This part joins a drone's carbon arm tube (48 mm outside, 44 inside) to its folding hinge.

Datum: the tube's axis at the fork's stop face; x along the arm, z along the pivot.
- Fork: stop faces at x = 0 beyond z = ±25, and on a wall between them at y = −35 to −31; inner lug faces at z = ±25.5; 10 mm pivot bolt at y = 40, in flanged bushes of 12 mm outside diameter with 1 mm flanges.
- Lock: an M6 eye bolt at y = −46 swings in from outside and pulls the part against the stop. Its cam presses on a 0.8 mm spring strip, held by M3 screws at y = −42, z = ±16.
- Folding: up to 126° about the pivot, ending on fork pads at x = −16, y = 50 to 55.
- Tube pin: 6 mm across and 55 mm long, along z at x = 66. An M4 screw seats on each of its ends, so the socket there must be no thicker than the pin is long.

Lift is 240 N at x = 752, twice that at full power. A cable harness and hose, together up to 17.5 mm thick, pass through the middle. Half of the arms use the part upside down. 120,000 a year, outdoors in spray.

Lugs, lock ear and tube socket in one piece, 120,000 times a year, mean a die casting in A380. It is drawn along the arm, and the dies part at the stop face. Lugs and holes mirror about z = 0, so one part serves either way up.

Full pull gives 480 N × 0.752 m = 361 N·m. It presses on the stop at one edge and pulls on the far lug, about 46 mm away, with some 7.9 kN. The lug's eye is 30 mm wide and 8.5 mm thick around a 12 mm hole: 153 mm², or 52 MPa before the hole's stress peak. A barrel between the lugs lets the pivot nut clamp without bending them.

The tube is bonded 70 mm deep in a 48.1 mm bore and crossed by a 6 mm pin. The casting's bore is 45.5 mm at its narrowest, but the pin crosses the tube's 44 mm and leaves 19 mm on either side; harness and hose, 17.5 mm together, pass beside it. A slot in the 7.5 mm ear lets the eye bolt swing in. Only lug faces, socket and holes are machined.

CAD program (CadQuery, mm):

```python
"""Arm root."""

import math
import cadquery as cq

SIDES = (1, -1)
SOCKET_D = 48.1
CORED_D = 47
ROOT_LENGTH, TUBE_START, ROOT_PIN_X = 80, 10, 66
PIN_HOLE = 6.1
TUBE_PIN = 55
FOLD = 126
PIVOT_Y = 40
LUG_R = 15
BUSH_D = 12
ROOT_LUG = (16, 24.5)
FOLD_STOP = (-16, 52)
LUG_CUTTER = 12
LUG_RUNS = (16, 26, 30.5)
LOCK_Y = -46
LOCK_EAR = 7.5
EAR_END = -51
EAR_HALF = 20
CATCH_SCREWS = [(-42, s * 16) for s in SIDES]


def rect(x0, x1, y0, y1):
    return [(x0, y0), (x1, y0), (x1, y1), (x0, y1)]


def polar(radius, angle, x=0, y=0):
    return x + radius * math.cos(math.radians(angle)), y + radius * math.sin(math.radians(angle))


def slope(angle):
    return math.tan(math.radians(angle))


def corners(points, inset):
    """The corners of a counterclockwise outline whose sides are drawn in by inset."""
    spots, out = [cq.Vector(*p) for p in points], []
    for k, spot in enumerate(spots):
        a, b = (spot - spots[k - 1]).normalized(), (spots[(k + 1) % len(spots)] - spot).normalized()
        moved = spot + (b - a) * (inset / a.cross(b).z)
        out.append((moved.x, moved.y))
    return out


def pad(y0, y1, width, x0, x1, draft, radius):
    """A block with rounded corners from x0 to x1, narrowing by the draft."""
    inset = slope(draft) * abs(x1 - x0)
    base = cq.Sketch().rect(y1 - y0, width).vertices().fillet(radius)
    far = cq.Sketch().rect(y1 - y0 - 2 * inset, width - 2 * inset).vertices().fillet(radius - inset)
    return (
        cq.Workplane("YZ", origin=(x0, (y0 + y1) / 2, 0))
        .placeSketch(base, far.moved(cq.Location(cq.Vector(0, 0, x1 - x0))))
        .loft(ruled=True)
    )


def cone(d0, d1):
    """A round along the arm, d0 across at the stop face and d1 at the far end."""
    return cq.Workplane(obj=cq.Solid.makeCone(d0 / 2, d1 / 2, ROOT_LENGTH, cq.Vector(0, 0, 0), cq.Vector(1, 0, 0)))


def lug_cut(z, y0, x0, x1):
    """What the cutter takes as it skims a lug's face: it runs at height z from y0 outward, between x0 and x1."""
    low = y0 - LUG_CUTTER / 2
    return (
        cq.Workplane("XY", origin=(x0, low, z - LUG_CUTTER / 2))
        .box(x1 - x0, 80 - low, LUG_CUTTER, centered=False)
        .edges("|X and <Y and <Z")
        .fillet(LUG_CUTTER / 2 - 0.01)
    )


def arm_root_casting():
    """Drawn along the arm; its dies part at the stop face."""
    reach, angle = math.hypot(FOLD_STOP[0], FOLD_STOP[1] - PIVOT_Y), math.degrees(math.atan2(FOLD_STOP[1] - PIVOT_Y, FOLD_STOP[0])) - FOLD
    heel = polar(reach, angle, 0, PIVOT_Y)  # meets the fork when the arm is folded
    near, far = PIVOT_Y - LUG_R, PIVOT_Y + LUG_R
    lug = [(0, 12), (48, 12), polar(16, 90 - FOLD, *heel), heel, (4.3, far), (0, far + 0.3),
           (-LUG_R, far - 0.2), (-LUG_R, near + 0.2), (0, near - 0.3)]
    outline = (
        cq.Workplane("XY")
        .polyline(lug)
        .close()
        .extrude(30, both=True)
        .edges("|Z and <X")
        .fillet(LUG_R - 1)
        .edges(cq.selectors.NearestToPointSelector((4.3, far, 0)))
        .fillet(12)
    )

    inner, outer = ROOT_LUG[0], ROOT_LUG[1] + 0.6
    section = [(5, inner), (60, inner), (60, outer), (27, outer), (21, outer - 2), (5, outer - 2)]
    end = corners(section, slope(1.2) * 50)
    root = (
        cq.Workplane("YZ", origin=(-50, 0, 0))
        .polyline(end).close()
        .workplane(offset=50)
        .polyline(section).close()
        .workplane(offset=50)
        .polyline(end).close()
        .loft(ruled=True)
        .intersect(outline)
    )
    root = root.union(root.mirror("XY"))

    # rib between the lugs
    half = 2.5 - 44 * slope(1.2)
    rib = (
        cq.Workplane("YZ")
        .polyline(rect(20, 33, -2.5, 2.5)).close()
        .workplane(offset=44)
        .polyline(rect(20, 33 - 44 * slope(9), -half, half)).close()
        .loft(ruled=True)
    )
    # the pivot's nut clamps through this barrel
    barrel = cq.Workplane("XY").center(0, PIVOT_Y).circle(17.5 / 2).extrude(ROOT_LUG[0] + 2, both=True)

    draft = slope(0.7) * ROOT_LENGTH * 2
    return (
        root.union(barrel)
        .union(rib)
        .union(pad(-35, near - 1.5, 64, 0, 5, 2, 5))
        .union(pad(EAR_END, -25, 2 * EAR_HALF, 0, LOCK_EAR, 2, 2))
        .cut(pad(-56, LOCK_Y + 3.25, 7.2, LOCK_EAR, 0, 2, 2))  # the eye bolt swings into this slot
        .union(cone(TUBE_PIN - 0.4 + draft, TUBE_PIN - 0.4))
        .cut(cone(CORED_D - 1.5, CORED_D - 1.5 + draft))
    )


skim = lug_cut(ROOT_LUG[1] + LUG_CUTTER / 2, LUG_RUNS[2], -LUG_R - 3, 21)
socket = cq.Workplane("YZ", origin=(TUBE_START, 0, 0)).circle(SOCKET_D / 2).extrude(ROOT_LENGTH - TUBE_START)

result = (
    arm_root_casting()
    .cut(skim)
    .cut(skim.mirror("XY"))
    .cut(socket)
    .cut(cq.Workplane("XY").center(0, PIVOT_Y).circle(BUSH_D / 2).extrude(30, both=True))
    .cut(cq.Workplane("YZ").pushPoints(CATCH_SCREWS).circle(3 / 2).extrude(LOCK_EAR))
    .cut(cq.Workplane("XY").center(ROOT_PIN_X, 0).circle(PIN_HOLE / 2).extrude(30, both=True))
)
```
